Between a transformer's core limb and the paper tube that carries its coils there is a narrow space on two opposite sides. A packing piece is driven into each from above, to clamp the limb's loose sheets and to back the tube when a short circuit presses the coil inward with about 4 MPa. The limb's face is flat, 90 mm wide, and lies 121 mm from the axis. The tube's bore is 264 mm and its length 740 mm. The piece must insulate, as it lies on the earthed core with only the tube's 2 mm of paper between it and the winding, and must not shrink or give off anything in oil at 100 C. With six to a transformer, 1,200 are used in a year.

The space is a segment of a circle, so the piece is one too: flat on the limb, round on the tube. Any other section would bear on a line and dent the paper.

The flat back is 88 wide, 1 inside each edge of the limb's face. The round side follows the tube's radius of 132, and the piece is 10 thick in the middle and about 2.5 at its edges.

The space is 132 - 121 = 11 deep. A piece of 11 would just fill it, and so would not surely clamp the sheets: it would be loose on a thin stack and would not enter over a thick one. The 1 that is left at the flat back lets the piece in over a limb's face that stands up to 1 proud. Pressboard strips, 88 wide, are laid on the limb's face first, as many as make the piece drive in tight.

The piece is as long as the tube, 740. Its round side has a bevel at both ends, 1 deep and 10 long, so that it can be driven in from either end. No winding presses there, and over the 720 between the bevels the tube is backed at every height.

Densified wood is hard enough for 4 MPa across its face, insulates, and can be dried and soaked with oil along with the coils. The pieces are routed from 12 mm board, which leaves 2 to take off the crown.

The model, in OpenSCAD:

```openscad
// Core wedge. Driven in between the limb's flat face, on y = 0, and the core tube: it clamps the sheets and backs the tube.

$fn = 720;

CORE_STEPS = [[250, 35], [230, 60], [200, 83], [170, 98], [130, 112], [90, 121]];
CORE_X = CORE_STEPS[len(CORE_STEPS) - 1][1];
COIL_H = 740;
CORE_TUBE = [132, 134];
WEDGE_W = 88;
BAR_T = 12;
STRIP_ROOM = 1;  // for the pressboard strips on the limb's face, which make the wedge tight
BEVEL_DEPTH = 1;  // lead-in on the round side, at both ends
BEVEL_L = 10;

intersection() {
    linear_extrude(height = COIL_H, center = true)
        translate([-WEDGE_W / 2, STRIP_ROOM]) square([WEDGE_W, BAR_T]);
    translate([0, -CORE_X, 0])
        rotate_extrude()
            polygon([[0, -COIL_H / 2], [CORE_TUBE[0] - BEVEL_DEPTH, -COIL_H / 2], [CORE_TUBE[0], BEVEL_L - COIL_H / 2],
                     [CORE_TUBE[0], COIL_H / 2 - BEVEL_L], [CORE_TUBE[0] - BEVEL_DEPTH, COIL_H / 2], [0, COIL_H / 2]]);
}
```
